- Closes the underside of a hobby servo's metal case, supports one end of the control board and holds the lead's rubber grommet.
- Datum: centre of the case's underside, depths downward. Case plan 40 x 20 mm, corners R1.2. Its cavity is 17.4 wide with straight sides near x = 4.5.
- A gasket with a 0.4 mm flange lies between. Its bead needs a flat face along an oval: end centres x = ±10, radius 8.8 to 9.3. The case has a rebate for the bead, 0.4 deep and out to radius 9.45. The flange is cut away to 3.6 mm diameter round the screws.
- Four 2 mm screws at (±17.7, ±7.7); heads 3.7 across and 1.6 high seat at depth 6.6.
- Board: underside at depth 4.4, 14.4 wide, from x = -16 to 16, corners R4.
- Motor: 17 across, centred at x = -8.15, hangs out of the case to depth 3.2.
- Grommet: 6 wide, 3.2 high, centred at depth 1.8, through the +x wall; 2.4 mm between its flanges. It presses the board down.
- Depth limit 8.5 mm. Splashes, 40 °C air.
- 200,000 a year.

The cover must clamp a gasket without crushing it and locate several small parts, so I mould it in 30 per cent glass-filled polyamide. At this volume the mould pays, and every seat comes free with the shot. It parts at the rim, with 1° of draft on the walls and tongues and 0.7° in the screw holes. Straight sides on the board's two rests would drag over their 2.1 mm height as the cover leaves the mould, so they too have 1° a side, which makes them 0.97 wide at the floor and leaves 0.9 at the top.

The floor is 1.2 mm and the side walls 1.3. Lands round the screws rise 0.4 above the rim and bear on the metal, which fixes the gasket's gap. The corners are cut away for the screw heads, which stand 0.5 proud of the base.

The +x wall is 2.4 thick with a flat inner face for the grommet's flange. Its notch is 5.6 x 2.8, so the rubber is squeezed by 0.4 both ways. Two rests, 0.9 wide at the top, carry the board's end under the grommet's push.

Two tongues at x = 4.5 enter the case with 0.15 clearance a side and register the cover sideways while the screws go in.

The part in FreeCAD (millimetres):

```python
"""Bottom cover. z runs upward from the outer ends of the screw heads; the case's underside is at z = 8.2, so depth = 8.2 - z."""

import math
import FreeCAD as App
import Part
from FreeCAD import Vector

LENGTH, WIDTH, CORNER_R, BASE_R, WALL, DRAFT = 40, 20, 1.2, 0.7, 1.2, 1
BASE_Z = 0.5
TRAY_Z = 7.8
CASE_Z = 8.2
OUTPUT_X = 10
ROOM_R = 8.7  # round ends of the room
SCREW_X = 17.7
SCREW_Y = 7.7
SCREW_HEAD_H = 1.6
SCREW_CLEAR = 2.2
LAND_D = 3.4
GASKET_T = CASE_Z - TRAY_Z
REBATE_R = 9.45
WEB_T = 0.9
CAVITY_R = 8.7
BOARD_Z = 3.8
GUIDE_X, GUIDE_R, GUIDE_H, REST_X, REST_Y, FLOOR_R = 4.5, 7.7, 2, 15, 2.5, 2
GROMMET_W = 6
GROMMET_H = 3.2
SLEEVE_L = 4
END_WALL_X = 17.6
GROMMET_SQUEEZE = 0.4
SCREWS = [(x, y) for x in (-SCREW_X, SCREW_X) for y in (-SCREW_Y, SCREW_Y)]


def draft(height):
    """How far a drafted wall leans over its height."""
    return height * math.tan(math.radians(DRAFT))


def rect(length, width, z):
    """Rectangular wire centred on the z axis."""
    x, y = length / 2, width / 2
    return Part.makePolygon(
        [Vector(-x, -y, z), Vector(x, -y, z), Vector(x, y, z), Vector(-x, y, z), Vector(-x, -y, z)]
    )


def rounded_rect(length, width, r, z):
    """Rectangular wire with round corners, centred on the z axis."""
    x, y = length / 2 - r, width / 2 - r
    centres = [(x, y), (-x, y), (-x, -y), (x, -y)]
    arcs = [
        Part.makeCircle(r, Vector(cx, cy, z), Vector(0, 0, 1), 90 * i, 90 * (i + 1))
        for i, (cx, cy) in enumerate(centres)
    ]
    edges = []
    for i, arc in enumerate(arcs):
        following = arcs[(i + 1) % 4]
        edges += [arc, Part.makeLine(arc.Vertexes[-1].Point, following.Vertexes[0].Point)]
    return Part.Wire(edges)


def drafted_block(x, y, z, length, width, height):
    """Block standing on z, centred on x, y; length and width are those of its foot."""
    dx, dy, lean = length / 2, width / 2, draft(height)
    block = Part.makeWedge(
        -dx, 0, -dy, -dy + lean, -dx + lean,
        dx, height, dy, dy - lean, dx - lean,
    )
    block.rotate(Vector(0, 0, 0), Vector(1, 0, 0), 90)
    block.translate(Vector(x, y, z))
    return block


def fillet_bottom(shape, radius):
    """Round all edges of the lowest face."""
    bottom = min(shape.Faces, key=lambda face: face.CenterOfMass.z)
    return shape.makeFillet(radius, bottom.Edges)


def lands():
    """Round the screws the cover passes through the gasket and bears on the metal case"""
    rebate = [
        Part.makeCylinder(REBATE_R, GASKET_T, Vector(x, 0, TRAY_Z)) for x in (-OUTPUT_X, OUTPUT_X)
    ]
    return [
        Part.makeCylinder(LAND_D / 2, GASKET_T, Vector(x, y, TRAY_Z)).cut(rebate)
        for x, y in SCREWS
    ]


def bottom_cover_body():
    """The outside of the bottom cover, still solid."""
    lean = draft(TRAY_Z - BASE_Z)
    top = rounded_rect(LENGTH, WIDTH, CORNER_R, TRAY_Z)
    base = rounded_rect(LENGTH - 2 * lean, WIDTH - 2 * lean, CORNER_R - lean, BASE_Z)
    body = Part.makeLoft([top, base], True, True)
    # corners cut away for the screw heads
    reach = LENGTH / 2 - SCREW_X
    corner = Part.Face(rounded_rect(4 * reach, 4 * reach, reach, 0)).extrude(
        Vector(0, 0, SCREW_HEAD_H)
    )
    corners = [
        corner.translated(Vector(x, y, 0))
        for x in (-LENGTH / 2, LENGTH / 2)
        for y in (-WIDTH / 2, WIDTH / 2)
    ]
    return fillet_bottom(body.cut(corners), BASE_R)


def room_plan(z, lean):
    """Round ends about x = ±10, the +x one cut off at the end wall."""
    r, end = ROOM_R - lean, END_WALL_X - lean  # flat seat for the grommet's flange
    corner = math.acos((end - OUTPUT_X) / r)
    middle = (corner + math.pi / 2) / 2
    arc_x, arc_y = OUTPUT_X + r * math.cos(middle), r * math.sin(middle)
    end_y = r * math.sin(corner)
    return Part.Wire(
        [
            Part.makeLine(Vector(-OUTPUT_X, -r, z), Vector(OUTPUT_X, -r, z)),
            Part.Arc(
                Vector(OUTPUT_X, -r, z), Vector(arc_x, -arc_y, z), Vector(end, -end_y, z)
            ).toShape(),
            Part.makeLine(Vector(end, -end_y, z), Vector(end, end_y, z)),
            Part.Arc(
                Vector(end, end_y, z), Vector(arc_x, arc_y, z), Vector(OUTPUT_X, r, z)
            ).toShape(),
            Part.makeLine(Vector(OUTPUT_X, r, z), Vector(-OUTPUT_X, r, z)),
            Part.Arc(
                Vector(-OUTPUT_X, r, z), Vector(-OUTPUT_X - r, 0, z), Vector(-OUTPUT_X, -r, z)
            ).toShape(),
        ]
    )


floor, tongue_r = BASE_Z + WALL, CAVITY_R - 0.15

room = Part.makeLoft(
    [room_plan(TRAY_Z, 0), room_plan(floor, draft(TRAY_Z - floor))], True, True
)
room = fillet_bottom(room, FLOOR_R)
sleeve_w, sleeve_h = GROMMET_W - GROMMET_SQUEEZE, GROMMET_H - GROMMET_SQUEEZE
sleeve = Part.makeLoft(
    [
        rect(2 * SLEEVE_L, sleeve_w, TRAY_Z),
        rect(
            2 * SLEEVE_L - 2 * draft(sleeve_h), sleeve_w - 2 * draft(sleeve_h), TRAY_Z - sleeve_h
        ),
    ],
    True,
    True,
)
sleeve.translate(Vector(LENGTH / 2, 0, 0))
room = room.fuse(sleeve)

# the guides are widest at the floor
guide_h = TRAY_Z - floor + 0.2
guide_l = ROOM_R + 0.3 - GUIDE_R
guide_y = GUIDE_R + guide_l / 2
guides = [
    drafted_block(
        GUIDE_X, y, floor - 0.2, 2 + 2 * draft(guide_h), guide_l + 2 * draft(guide_h), guide_h
    )
    for y in (-guide_y, guide_y)
]

# their tongues register in the metal case
tongue_y = (GUIDE_R + tongue_r) / 2
tongues = [
    drafted_block(GUIDE_X, y, TRAY_Z, 2, tongue_r - GUIDE_R, GUIDE_H)
    for y in (-tongue_y, tongue_y)
]

# the grommet presses the board's end on these rests, which are widest at the floor
rest_h = BOARD_Z - floor + 0.2
rest_x = (REST_X + END_WALL_X) / 2
rests = [
    drafted_block(
        rest_x,
        y,
        floor - 0.2,
        END_WALL_X - REST_X + 2 * draft(rest_h),
        WEB_T + 2 * draft(rest_h),
        rest_h,
    )
    for y in (-REST_Y, REST_Y)
]

screw_holes = [
    Part.makeCone(
        SCREW_CLEAR / 2,
        SCREW_CLEAR / 2 + 0.08,
        CASE_Z - SCREW_HEAD_H,
        Vector(x, y, SCREW_HEAD_H),
    )
    for x, y in SCREWS
]

cover = (
    bottom_cover_body()
    .cut(room)
    .multiFuse(guides + tongues + rests + lands())
    .cut(screw_holes)
    .removeSplitter()
)

result = cover
Part.show(result)
```
